- Ties a removable joint actuator to a moulded hollow link in a robot arm.
- Datum: the joint's seam plane; all distances run from it into the link.
- Actuator: a 74.42 mm barrel, slid in from the seam. It has eight radial M4 threads at 6 mm, the first 22.5° from a lengthwise notch 2.1 mm wide and 1.5 mm deep that must clock it. An O-ring at 1.9 mm stands 0.24 mm proud of the barrel.
- Link: two half shells, bonded together round the ring. 82 mm outside, beginning 11 mm from the seam, bored 77.6 mm to a depth of 21.3 mm. Two opposite pegs, one in each half, 5 mm across and 1 mm high, stand in that bore at 16 mm, 90° from the notch.
- A rubber band lies over the first 11 mm, so nothing may stand proud of 82 mm there.
- Load: 30 Nm peak, in torsion or bending. Outdoors, dripping water.
- 1,200 a year.

This ring turns a plastic link into a precise metal seat. I turn it from 6061-T6 tube, drill it in an indexing jig and anodise it.

- The bore is 74.5 mm to H8, which leaves the barrel at least 0.08 mm of play. A 0.4 mm chamfer at the seam leads in the O-ring, which stands only 0.2 mm proud of the bore.
- The collar is 82 mm across and ends at 11 mm. Its 3.75 mm wall takes countersunk M4 heads sunk by 0.3 mm. Each countersink is 9.6 mm wide, so the collar has just room for it.
- A 1.98 mm hole in line with the screws grips a pressed 2 mm pin, which runs in the actuator's notch.
- The spigot is 77.4 mm across and 10 mm long, leaving 0.1 mm all round for adhesive. At 30 Nm of torsion the bond sees 775 N over 2,430 mm², or 0.3 MPa.
- Two 5.2 mm holes take the link's pegs, which lock the ring if the bond ever lets go.

The model, in CadQuery:

```python
"""Large connecting ring."""

import math

import cadquery as cq

d = 74.5  # actuator seat
shell = 82  # link shell at the joint
collar = 11  # length of the connecting ring that the band covers
ring_l = 21
spigot = 77.4  # where the ring is bonded into the shell
pegs = 2  # holes in the spigot for the shell's pegs
screw = 4  # radial screws: thread
screws = 8  # in each row and bolt circle
row = 6
r = d / 2
first = 180 / screws

SEAM, LEAD_IN = 0.25, 0.3  # half the gap at the seam; chamfers
PEG_D = 5
PEG_Z = 5
PIN_D = 2
DOWEL_GRIP = 0.02
SUNK = 0.3
BOND = 0.1
CLEARANCE = {2: 2.4, 2.5: 2.9, 3: 3.4, 4: 4.5, 12: 13.5}
SUNK_HEAD = 2.24  # ISO 10642 head, in thread diameters


def chamfered(profile):
    """The corners (radius, z) of a turned profile; a third number is the chamfer at that corner."""
    corners = []
    for k, (r, z, *chamfer_size) in enumerate(profile):
        if not chamfer_size:
            corners.append((r, z))
            continue
        for other in (profile[k - 1], profile[(k + 1) % len(profile)]):
            part = chamfer_size[0] / math.dist((r, z), other[:2])
            corners.append((r + (other[0] - r) * part, z + (other[1] - z) * part))
    return corners


def turned(profile):
    return cq.Workplane("XZ").polyline(chamfered(profile)).close().revolve(360, (0, 0), (0, 1))


def countersunk(thread, depth, sunk=0):
    head, hole = SUNK_HEAD * thread / 2 + sunk, CLEARANCE[thread] / 2
    return turned([(0, 0.1), (head + 0.1, 0.1), (hole, hole - head), (hole, -depth), (0, -depth)])


def cut_around(body, tool, radius, z, count=1, first=0):
    """Cut with a tool whose z points outward, at equal steps around the ring."""
    tool = tool.rotate((0, 0, 0), (0, 1, 0), 90).translate((radius, 0, z))
    for k in range(count):
        body = body.cut(tool.rotate((0, 0, 0), (0, 0, 1), first + 360 * k / count))
    return body


wall = shell / 2 - r

ring = turned([
    (r, SEAM, 0.4),
    (shell / 2, SEAM, LEAD_IN),
    (shell / 2, collar),
    (spigot / 2, collar),
    (spigot / 2, ring_l, LEAD_IN),
    (r, ring_l),
])
ring = cut_around(ring, countersunk(screw, wall + 1, SUNK), shell / 2, row, screws, first)

pin_hole = cq.Workplane("XY").circle((PIN_D - DOWEL_GRIP) / 2).extrude(wall + 1, both=True)
ring = cut_around(ring, pin_hole, shell / 2, row)  # the pin is pressed in

# the holes for the link's pegs, the first 90 degrees from the pin
peg_hole = cq.Workplane("XY").circle(PEG_D / 2 + BOND).extrude(wall, both=True)
ring = cut_around(ring, peg_hole, spigot / 2, collar + PEG_Z, pegs, 90)

result = ring
```
